Please design the carrier for a glass code disc on the tilt axis of a surveying instrument. The disc is 82 mm outside, 56 mm inside and 2 mm thick.

Measure along the shaft from its shoulder, outward. The shoulder is 19.6 mm in diameter. The shaft is 15.98 mm in diameter up to 7 mm. An M16 x 1 thread starts at 8.5 mm and takes a nut of 20 mm diameter. A bearing housing of 38 mm diameter ends 1.5 mm short of the shoulder.

Two opposed read heads cover radii 31 to 41 mm. Their faces stand at 3 mm, and the disc's near face must run 1 mm beyond them. A circuit board stands at 20 mm.

The axis turns at up to 14 rpm, and angles must be good to a few arcseconds. We build 2,000 a year.

Eccentricity is what matters here: 0.01 mm at the 36 mm track radius reads as 57 arcseconds. The opposed heads cancel most of it, but it should start small. So I turn the hub from 303 stainless bar and cut the 16 mm bore and the disc's seat in one chucking.

A 24 mm collar stands on the shaft's shoulder and reaches 4 mm, which puts the disc's near face 1 mm from the heads. A 55.9 mm spigot, 2 mm long, brings the glass within 0.05 mm of the hub's centre. The bore's play on the shaft adds 0.01 mm, so the disc starts within 0.06 mm of the axis. Behind it a 64 mm flange, 3 mm thick, gives a flat ring 4 mm wide to bond the disc to.

The glue lies on the side away from the heads. The spigot ends at radius 28 mm, inside their reach. The hub is 9 mm long, so the nut meets it just past the start of the thread.

CAD program (build123d, mm):

```python
"""Disc hub. z runs outward along the shaft, whose shoulder is at z = 50."""

import math
from collections import namedtuple
from build123d import *

Turned = namedtuple("Turned", "start outside inside edge", defaults=((), 0.3))


def tan(angle):
    return math.tan(math.radians(angle))


CENTRE = [(0, 0)]
PITCH = {2: 0.4, 2.5: 0.45, 3: 0.5, 4: 0.7, 5: 0.8, 6: 1}
SHAFT_D = 16
CARTRIDGE_SEAT = 41
CODE_DISC = (82, 56, 2)
HEAD_H = 12
HUB_SEAT = 50
EL_DISC_Y = CARTRIDGE_SEAT + HEAD_H + 1
HUB_END = EL_DISC_Y + CODE_DISC[2] + 3
DISC_HUB = Turned(HUB_SEAT, [(24, EL_DISC_Y), (CODE_DISC[1] - 0.1, EL_DISC_Y + CODE_DISC[2]), (CODE_DISC[1] + 8, HUB_END)], [(SHAFT_D, HUB_END)])


def outline(*points):
    """A polygon; a third number rounds that corner."""
    with BuildSketch() as shape:
        Polygon(*[p[:2] for p in points], align=None)
        for x, y, radius in (p for p in points if len(p) > 2):
            fillet(shape.vertices().sort_by_distance((x, y, 0))[0], radius)
    return shape.sketch


def spin(points, spots=CENTRE, plane=Plane.XY, mode=Mode.ADD):
    """Revolves a profile of (radius, z) about the plane's normal at each spot."""
    with BuildPart() as one:
        revolve(Plane.XZ * outline(*points), Axis.Z)
    add([plane.location * Pos(*spot) * one.part.solid() for spot in spots], mode=mode)


def pitch_of(holes):
    return holes.pitch or PITCH[holes.d]


def drilled_depth(holes):
    """How deep the full diameter of the drill goes in a blind hole."""
    return holes.depth + (2 * pitch_of(holes) if holes.kind == "tap" else 1 if holes.kind == "ream" else 0)


def drill_size(holes):
    return round(20 * (holes.d - (pitch_of(holes) if holes.kind == "tap" else 0.2 if holes.kind == "ream" else 0))) / 20


def hole(*sets):
    """Cuts sets of holes. A blind one ends in the drill's point."""
    for h in sets:
        r, core, end = h.d / 2, drill_size(h) / 2, -drilled_depth(h)
        mouth = [(0, 0), (r + h.lead, 0), (r, -h.lead)] if h.lead else [(0, 0), (r, 0)]
        if h.kind == "face":
            profile = [(0, 0), (r, 0), (r, h.depth), (0, h.depth)]
        elif h.kind == "sink":
            profile = [(0, 0), (r, 0), (0, -r)]
        elif h.through or h.kind in ("flat", "bore"):
            profile = mouth + [(r, -h.depth), (0, -h.depth)]
        else:
            profile = mouth + [(r, -h.depth)] + ([(core, -h.depth), (core, end)] if core < r else []) + [(0, end - core / tan(59))]
        spin(profile, h.spots, h.plane, Mode.SUBTRACT)


def contours(piece):
    """The outer and the inner line of a turned piece as (radius, z), both from its start, with the edges broken."""
    def line(steps):
        points, z = [], piece.start
        for *sizes, end in steps:
            points += [p for p in ((sizes[0] / 2, z), (sizes[-1] / 2, end)) if p not in points[-1:]]
            z = end
        return points

    outer = line(piece.outside)
    loop = outer + (line(piece.inside) or [(0, piece.start), (0, outer[-1][1])])[::-1]
    broken = []
    for k, here in enumerate(loop):
        back, on = (Vector(loop[(k + step) % len(loop)]) - Vector(here) for step in (-1, 1))
        size = min(piece.edge, 0.4 * back.length, 0.4 * on.length)
        sharp = here[0] > 0 and back.cross(on).Z < 0 and back.get_angle(on) < 100
        broken.append([tuple(Vector(here) + way.normalized() * size)[:2] for way in (back, on)] if sharp else [here])
    return sum(broken[:len(outer)], []), sum(broken[len(outer):], [])[::-1]


def turn(piece):
    outer, inner = contours(piece)
    spin(outer + inner[::-1])


def turned(piece, *holes):
    with BuildPart() as part:
        turn(piece)
        hole(*holes)
    return part.part


result = turned(DISC_HUB)
```
